In a lifting fork, 154 wide inside, a slider pushes two folding arms, each 12 thick and turning on its own 18 mm pin, 35 to either side of a 25 mm ball screw on the same axis height. In one place the screw's nut pushes it, with four M6 screws on a 36 mm square and 24 kN; in the other, two 14 mm rods do, 66 to either side, which start at the front of the first, and one part should serve both. It runs 163 mm on a brass strip along each wall, 8 wide and 10 high, centred 15 below the axis. Sensors look at its front and rear faces 64 to the side and 18 above the axis, and a thin cable runs along each wall, 74 out and 23 up. Height is limited to 54, even about the axis. 1,600 a year.

A plate 152 wide, 50 high and 25 thick carries everything. Four ears in front of it hold each arm between two of them, so the pins are in double shear. Even with all 24 kN on two pins, and none passed on through the rods, the thinner ear, 10.8 thick, sees 6,000 / (18 × 10.8) = 31 MPa. The gap for an arm is 12.4.

The screw passes through a 28 hole, so two short pins replace one long one. M6 threads for the nut and 6.6 holes for the rods' screws are both there, so either place can use the part.

A groove 10.6 high in each end runs on the brass strip. Its corner radius of 5 lets a 10 mm cutter make it. The upper corners are cut away from 67 outwards for the cables, and enough face stays inside that for the sensors.

It is milled from 42CrMo4 from the back and then the front, and the ears are reamed in line. Hard steel on brass wears the cheap strip first.

CAD program (OpenSCAD, mm):

```openscad
// Crosshead. The pins' axis is x; each arm lies between two ears. At the heel the ball nut bears on its back, and two rods push its twin at the tip.

$fn = 96;

FORK_W = 170;
FORK_SIDE_T = 8;
FORK_IN = FORK_W / 2 - FORK_SIDE_T;
SCREW_Z = 52;
ARM_T = 12;
ARM_X = 35;
LINK_T = 12;
SIDE_PLAY = 0.2;
PIN_D = 18;
ARM_IN = ARM_X - ARM_T / 2;
LINK_X = ARM_X + ARM_T / 2 + SIDE_PLAY + LINK_T / 2;
LINK_OUT = LINK_X + LINK_T / 2;
CROSS_X = 76;
CROSS_H = 50;
CROSS_T = 25;
CROSS_R = 5;
CROSS_HOLE = 28;
EAR = 15;
EAR_IN = 18;
CROSS_Y1 = EAR + CROSS_T;
STEP_X = 67;
STEP_Z = 9;
LEDGE_W = 8;
LEDGE_H = 10;
LEDGE_Z = 37;
LEDGE_PLAY = 0.3;
GROOVE_X = FORK_IN - LEDGE_W - LEDGE_PLAY - CROSS_R;
ROD_X = 66;
NUT_BOLTS = 36;
NUT_THREAD = 16;
PITCH = 1;    // M6
CLEAR = 6.6;  // M6
LEAD_IN = 0.5;
eps = 0.01;

groove = LEDGE_H / 2 + LEDGE_PLAY;

// A rounded rectangle between its edges.
module field(a0, a1, b0, b1, r) {
    translate([a0 + r, b0 + r])
        offset(r = r)
            square([a1 - a0 - 2 * r, b1 - b0 - 2 * r]);
}

// An ear between two x, sunk a little into the crosshead.
module ear(x0, x1) {
    translate([x0, -EAR, -EAR])
        cube([x1 - x0, 2 * EAR + eps, 2 * EAR]);
}

// A bore along z from its mouth at the origin.
module drill(d, depth) {
    translate([0, 0, -eps])
        cylinder(d = d, h = depth + eps);
}

// Blind threads, with three pitches of core hole beyond them.
module tap(d, depth) {
    drill(d, depth);
    drill(d - PITCH, depth + 3 * PITCH);
}

// The chamfer at a bore's mouth.
module lead_in(d) {
    translate([0, 0, -eps])
        cylinder(r1 = d / 2 + LEAD_IN + eps, r2 = d / 2, h = LEAD_IN + eps);
}

module seat(d, depth) {
    drill(d, depth);
    lead_in(d);
}

module profile() {
    difference() {
        square([2 * CROSS_X, CROSS_H], center = true);
        for (m = [0, 1]) mirror([m, 0]) {
            field(STEP_X, CROSS_X + 20, STEP_Z, CROSS_H, CROSS_R);  // lets the cables along the walls pass
            field(GROOVE_X, CROSS_X + 20, LEDGE_Z - SCREW_Z - groove, LEDGE_Z - SCREW_Z + groove, CROSS_R);
            translate([ROD_X, 0]) circle(d = CLEAR);
        }
        circle(d = CROSS_HOLE);
    }
}

difference() {
    union() {
        translate([0, CROSS_Y1, 0])
            rotate([90, 0, 0])
                linear_extrude(CROSS_T) profile();
        for (m = [0, 1]) mirror([m, 0, 0]) {
            ear(EAR_IN, ARM_IN - SIDE_PLAY);
            ear(LINK_OUT - LINK_T, LINK_OUT);
        }
    }
    for (s = [1, -1])
        translate([s * LINK_OUT, 0, 0])
            rotate([0, -s * 90, 0])
                seat(PIN_D, LINK_OUT);
    for (i = [-1, 1], j = [-1, 1])
        translate([i * NUT_BOLTS / 2, CROSS_Y1, j * NUT_BOLTS / 2])
            rotate([90, 0, 0])
                tap(6, NUT_THREAD);
}
```
